Two of these supports per espresso machine, 120,000 a year, carry a water heater of about 0.35 kg over a nylon deck. The heater normally stays under 170 °C, but its last safety cut-out opens only at 210 °C, and neither it nor its screws may heat the deck. Each support stands on two deck pads 72 mm apart, drilled for 3.5 mm tapping screws, and holds two of the heater's feet, which are 4 mm thick, have holes 106 mm apart on the same centre, and lie with their undersides 15 mm above the pads; the heater is fixed from above with 3.5 × 13 mm screws.

At 210 °C nylon would be close to melting. PPS-GF40 melts at about 280 °C and moulds well, so I use that.

The rail is a bar of 117 × 11 × 3 mm with a post at each end, 8 mm thick, that rises to the 15 mm the heater needs. The heater touches only the posts' tops, and air fills the space between them.

Little heat comes down a post. With 0.3 W/m K, 45 mm² and 120 K over the 6 mm below the heater's screw, it is about 0.3 W.

The heater's screws go 9 mm into the posts and end 6 mm above the pads, so hot steel never reaches the deck. The rail's own screws sit between the posts, 36 mm either side of the centre. They are driven before the heater goes on.

The model, in FreeCAD:

```python
"""Heater rail. Keeps the thermoblock and its screws off the deck."""

import math

import FreeCAD as App
import Part
from FreeCAD import Vector

THICK = 3
DRAFT = 0.6
BOSS, PILOT, CLEAR = 7.5, 2.8, 3.9  # for 3.5 tapping screws


def pair(x, y):
    return [(-x, y), (x, y)]


def drafted(radius, height, base, direction=Vector(0, 0, 1), angle=360):
    end = radius - height * math.tan(math.radians(DRAFT))
    return Part.makeCone(radius, end, height, base, direction, angle)


DECK_Z = 238
STAND_OFF = 11  # height of the deck's bosses
BLOCK = (66, 218, 268)
BLOCK_T = 4
BLOCK_SCREWS = pair(53, -37) + pair(53, 22)
RAIL_SCREWS = pair(36, 0)

posts, top = pair(BLOCK_SCREWS[1][0], 0), BLOCK[2] - BLOCK_T - DECK_Z - STAND_OFF

# Two drafted bars make the flat sides, quarter cones the corners.
x, y, r = posts[1][0] + 11 / 2, 11 / 2, 5
inset = THICK * math.tan(math.radians(DRAFT))
section = [(-1, 0, 0), (1, 0, 0), (1, inset, THICK), (-1, inset, THICK)]
section.append(section[0])

along = Part.makePolygon([Vector(r - x, s * (y - i), z) for s, i, z in section])
across = Part.makePolygon([Vector(s * (x - i), r - y, z) for s, i, z in section])
bars = [
    Part.Face(along).extrude(Vector(2 * (x - r), 0, 0)),
    Part.Face(across).extrude(Vector(0, 2 * (y - r), 0)),
]

corners = []
for sx, sy, turn in [(1, 1, 0), (-1, 1, 90), (-1, -1, 180), (1, -1, 270)]:
    centre = Vector(sx * (x - r), sy * (y - r), 0)
    corner = drafted(r, THICK, centre, angle=90)
    corner.rotate(centre, Vector(0, 0, 1), turn)
    corners.append(corner)

rail = bars[0].multiFuse(bars[1:] + corners).removeSplitter()

bosses = [
    drafted((BOSS + 0.5) / 2, top - THICK, Vector(px, py, THICK)) for px, py in posts
]

# Cored holes for the tapping screws.
pilots = [
    drafted(PILOT / 2, top, Vector(px, py, top), Vector(0, 0, -1)) for px, py in posts
]

holes = [Part.makeCylinder(CLEAR / 2, THICK, Vector(px, py, 0)) for px, py in RAIL_SCREWS]

result = rail.multiFuse(bosses).cut(pilots + holes).removeSplitter()
Part.show(result)
```
